Hold a rocker's gearmotor in its sheet steel case. x is from the rocking axis, y from the centre plane, heights from the bench.

- Motor: shaft along y at x −44, height 46; front face at y 27, body back to y −108. Boss 28 mm across, 3 mm high; four M5 on a 40 mm circle, at 45°. The crank turns from y 31 on.
- Load: 280 N up and down, 36.5 mm ahead of the motor's face; torque to 3.4 N m.
- Floor, top at 7.2: M4 screws from below at x −94 and 6, y −96 and 4.
- Roof, underside at 100.5, 1.5 mm sheet: M4 screws from above at (−36, 4), (−12, 4).
- Rear wall, inner face x −113.5: M4 studs at y 4, heights 76.5 and 87.5.
- A 6 mm locking pin enters from the rear at y 40, height 46, and needs guiding near x −88.

Drips possible; keep it light. 1,000 a year.

The rod's pull tips the motor with 280 N x 36.5 mm = 10.2 N m. I make the bracket a bulkhead from floor to roof, in 3 mm S235, laser cut, bent and zinc plated. Its face fills y 27 to 30, as thick as the motor's boss is high, with a 28.2 mm hole for the boss.

The roof is thin and would flex under an upright force. An ear therefore reaches the rear wall, which takes that force in its own plane. The ear's 7 x 5 mm slots stand upright to absorb folding errors, so friction carries the load: two M4 nuts at about 2,000 N and 0.15 hold 600 N.

A 16 mm tab folded out at x −88 guides the pin through a 7.5 mm hole, countersunk to 10 mm towards the rear wall. Floor and roof flanges have 5.4 mm holes for pressed-in nuts. An 80 x 92 mm window under the motor saves 0.17 kg.

CAD program (FreeCAD, mm):

```python
"""Motor bracket."""

import FreeCAD as App
import Part
from FreeCAD import Vector
from math import cos, radians, sin, tan

X = Vector(1, 0, 0)
Y = Vector(0, 1, 0)
Z = Vector(0, 0, 1)
M5_CLEAR = 5.5
M4_LOOSE = 5
CLINCH = {4: (5.4, 7.9), 5: (6.4, 8.7)}  # hole and body of a self-clinching nut
SHEET, THIN, PLATE = 1.5, 1.2, 3  # housing; bottom plate and cover; the drive's plates
FOOT_H = 6
FLOOR = FOOT_H + THIN
TOP = 102
REAR = -115
LOCK_Y = 40
LABEL_Z = 82
CRANK_X = -44
CRANK_Z = 46
COLLAR_L = 21
LOCK_MOUTH = 10
DISC_Y = 52
MOTOR_PCD = 40
MOTOR_BOSS = 28
SHOULDER_L = 4
MOTOR_Y = DISC_Y - COLLAR_L - SHOULDER_L  # the collar is pushed home against the shaft's shoulder
BRACKET_SCREWS = [(CRANK_X + x, y) for x in (-50, 50) for y in (-96, 4)]
BRACKET_W, BRACKET_END, EAR_END, EAR_H, EAR_SLOT = 118, -105, -6, 24, 7
HEAD_SCREWS = [(-36, 4), (-12, 4)]
EAR_STUDS = [(4, LABEL_Z - 5.5), (4, LABEL_Z + 5.5)]  # flush in the rear wall, under the label
GUIDE_X, GUIDE_H, GUIDE_HOLE = -88, 16, 7.5

WALL = REAR + SHEET
ROOF = TOP - SHEET
MOTOR_SCREWS = [(x * MOTOR_PCD / 2 * cos(radians(45)), y * MOTOR_PCD / 2 * sin(radians(45))) for x in (-1, 1) for y in (-1, 1)]


def skin(corners, normal, radius, inset=0):
    """Straights and bends through the corner points, moved to their right by inset."""
    ways = [(b - a).normalize() for a, b in zip(corners, corners[1:])]
    here = corners[0] + ways[0].cross(normal) * inset
    edges = []
    for corner, before, after in zip(corners[1:], ways, ways[1:]):
        run = radius * tan(before.getAngle(after) / 2)
        start = corner - before * run + before.cross(normal) * inset
        end = corner + after * run + after.cross(normal) * inset
        centre = corner - before * run + before.cross(normal) * radius
        middle = centre + (before - after).normalize() * (radius - inset)
        edges.append(Part.makeLine(here, start))
        edges.append(Part.Arc(start, middle, end).toShape())
        here = end
    edges.append(Part.makeLine(here, corners[-1] + ways[-1].cross(normal) * inset))
    return edges


def bent(points, normal, width, thickness):
    """Bent sheet, from its outer line run through clockwise, extruded by width along normal."""
    corners = [Vector(*p) for p in points]
    outer, inner = (skin(corners, normal, 2 * thickness, inset) for inset in (0, thickness))
    ends = [
        Part.makeLine(outer[0].Vertexes[0].Point, inner[0].Vertexes[0].Point),
        Part.makeLine(outer[-1].Vertexes[-1].Point, inner[-1].Vertexes[-1].Point),
    ]
    section = Part.Wire(Part.sortEdges(outer + inner + ends)[0])
    return Part.Face(section).extrude(normal * width)


def make_ear_slot(y, z):
    """An upright slot through the ear."""
    r = M4_LOOSE / 2
    h = EAR_SLOT / 2 - r
    a, b = Vector(WALL, y - r, z - h), Vector(WALL, y + r, z - h)
    c, d = Vector(WALL, y + r, z + h), Vector(WALL, y - r, z + h)
    outline = Part.Wire([
        Part.Arc(a, Vector(WALL, y, z - EAR_SLOT / 2), b).toShape(),
        Part.makeLine(b, c),
        Part.Arc(c, Vector(WALL, y, z + EAR_SLOT / 2), d).toShape(),
        Part.makeLine(d, a),
    ])
    return Part.Face(outline).extrude(X * PLATE)


def make_bent_bracket():
    """A bulkhead from the bottom plate to the top. Its slotted ear takes the rod's force into the rear wall; a tab guides the locking rod."""
    face = MOTOR_Y + PLATE
    side = CRANK_X - BRACKET_W / 2
    bracket = bent([(side, EAR_END, ROOF), (side, face, ROOF), (side, face, FLOOR), (side, BRACKET_END, FLOOR)], X, BRACKET_W, PLATE)

    low = LABEL_Z - EAR_H / 2
    ear = bent([(WALL, EAR_END, low), (WALL, face, low), (CRANK_X, face, low)], Z, EAR_H, PLATE)
    bracket = bracket.fuse(ear).removeSplitter()

    notch_h = GUIDE_H + 2 * PLATE
    notch = Part.makeBox(BRACKET_W, 2 * PLATE, notch_h, Vector(GUIDE_X + 2.5 * PLATE - BRACKET_W, face - PLATE, CRANK_Z - notch_h / 2))
    bracket = bracket.cut(notch)

    low = CRANK_Z - GUIDE_H / 2
    guide = bent([(CRANK_X, MOTOR_Y, low), (GUIDE_X, MOTOR_Y, low), (GUIDE_X, LOCK_Y + GUIDE_H / 2, low)], Z, GUIDE_H, PLATE)
    bracket = bracket.fuse(guide).removeSplitter()

    holes = [Part.makeCylinder(MOTOR_BOSS / 2 + 0.1, PLATE, Vector(CRANK_X, MOTOR_Y, CRANK_Z), Y)]
    for x, z in MOTOR_SCREWS:
        holes.append(Part.makeCylinder(M5_CLEAR / 2, PLATE, Vector(CRANK_X + x, MOTOR_Y, CRANK_Z + z), Y))

    window = Part.makeBox(80, 92, PLATE, Vector(CRANK_X - 80 / 2, (BRACKET_END + MOTOR_Y) / 2 - 92 / 2, FLOOR))
    upright = [e for e in window.Edges if e.BoundBox.ZLength > PLATE / 2]
    holes.append(window.makeFillet(8, upright))
    for x, y in BRACKET_SCREWS:
        holes.append(Part.makeCylinder(CLINCH[4][0] / 2, PLATE, Vector(x, y, FLOOR)))
    for x, y in HEAD_SCREWS:
        holes.append(Part.makeCylinder(CLINCH[4][0] / 2, PLATE, Vector(x, y, ROOF - PLATE)))
    for y, z in EAR_STUDS:
        holes.append(make_ear_slot(y, z))
    return bracket.cut(holes)


bracket = make_bent_bracket()
mouth = Vector(GUIDE_X, LOCK_Y, CRANK_Z)
bracket = bracket.cut(Part.makeCylinder(GUIDE_HOLE / 2, PLATE, mouth, X))
bracket = bracket.cut(Part.makeCone(LOCK_MOUTH / 2, 0, LOCK_MOUTH / 2, mouth, X))  # 90 degrees

result = bracket.removeSplitter()
Part.show(result)
```
